A circuit board under a robot tool needs a carrier that spans two bars and drops out downward for service. Make 20 a year. Datum: middle of the board, in mm.

- Bars: flat undersides at one level, 104 apart, with M4 threads at (0, -44) and (0, 60).
- Board: 106 x 40, underside 4 above the bars' undersides, with holes at (-34, 0), (-10, -7), (-10, 7) and (19, 0). It rests on bought clinch standoffs, 6 long, which need 4.2 holes and 1 mm of metal or more.
- Plugs go into the board from below. Keep open: beyond y ±12.5 where x is beyond ±9; everything beyond x 27; everything beyond x -42.
- Load: board and cover pull with 3.7 N at the middle.
- It must come away with two screws.

Most of the board's underside must stay open for plugs, so the tray is a cross: a field of 65 x 24 mm under the four standoffs, and two tongues 16 mm wide that reach the bars.

It is flat. With its top against the bars, 2 mm sheet and 6 mm standoffs put the board at the required 4 mm, so no bend is needed. Laser cutting is enough. The standoff holes are drilled to size afterwards, because clinching depends on a close hole.

The longer tongue is loaded most at its root. The far bar takes 3.7 × 44 / 104 = 1.6 N, which bends the root with 1.6 × 48 = 77 N mm. On 16 x 2 mm that is 7 MPa, little for 5052-H32. This alloy is also soft enough for the sheet to flow round the standoffs. Each tongue ends 5 mm past its M4 screw.

The model, in FreeCAD:

```python
"""Board tray. x and y run from the middle of the board; z = 0 is the tray's underside, 6 below the board's."""

import math

import FreeCAD as App
import Part
from FreeCAD import Vector

SIDES = (-1, 1)
CLEAR = {2.5: 2.9, 3: 3.4, 4: 4.5, 6: 6.6}  # clearance holes, ISO 273 medium
ROW_PITCH = 104
BOARD_OFFSET = -8  # the board's middle, from midway between the bars
POSTS = [(-34, 0), (-10, -7), (-10, 7), (19, 0)]
TRAY_T = 2
TONGUE_W = 16
TONGUE_OVER = 5
STANDOFF_D = 4.2
TRAY_X, TRAY_W = (-40, 25), 24  # it leaves the room for the plugs open


def outline(corners):
    """A face through corners (x, y, radius)."""
    points = [Vector(x, y, 0) for x, y, radius in corners]
    arcs = []
    for i, (x, y, radius) in enumerate(corners):
        p = points[i]
        a = (points[i - 1] - p).normalize()
        b = (points[(i + 1) % len(points)] - p).normalize()
        angle = a.getAngle(b) / 2
        reach = radius / math.tan(angle)
        middle = p + (a + b).normalize() * (radius / math.sin(angle) - radius)
        arcs.append((p + a * reach, middle, p + b * reach))
    edges = []
    for i, (start, middle, end) in enumerate(arcs):
        edges.append(Part.LineSegment(arcs[i - 1][2], start).toShape())
        edges.append(Part.Arc(start, middle, end).toShape())
    return Part.Face(Part.Wire(edges))


TRAY_SCREWS = [(0, s * ROW_PITCH / 2 - BOARD_OFFSET) for s in SIDES]

front, back, half = TRAY_SCREWS[0][1] - TONGUE_OVER, TRAY_SCREWS[1][1] + TONGUE_OVER, TRAY_W / 2
left, right = ([(s * TONGUE_W / 2, front, 3), (s * TONGUE_W / 2, -half, 1), (x, -half, 3), (x, half, 3), (s * TONGUE_W / 2, half, 1), (s * TONGUE_W / 2, back, 3)] for s, x in zip(SIDES, TRAY_X))
shape = outline(right + left[::-1])
tray = shape.extrude(Vector(0, 0, TRAY_T))
holes = [Part.makeCylinder(CLEAR[4] / 2, TRAY_T, Vector(x, y, 0)) for x, y in TRAY_SCREWS]
holes += [Part.makeCylinder(STANDOFF_D / 2, TRAY_T, Vector(x, y, 0)) for x, y in POSTS]
tray = tray.cut(holes)

result = tray
Part.show(result)
```
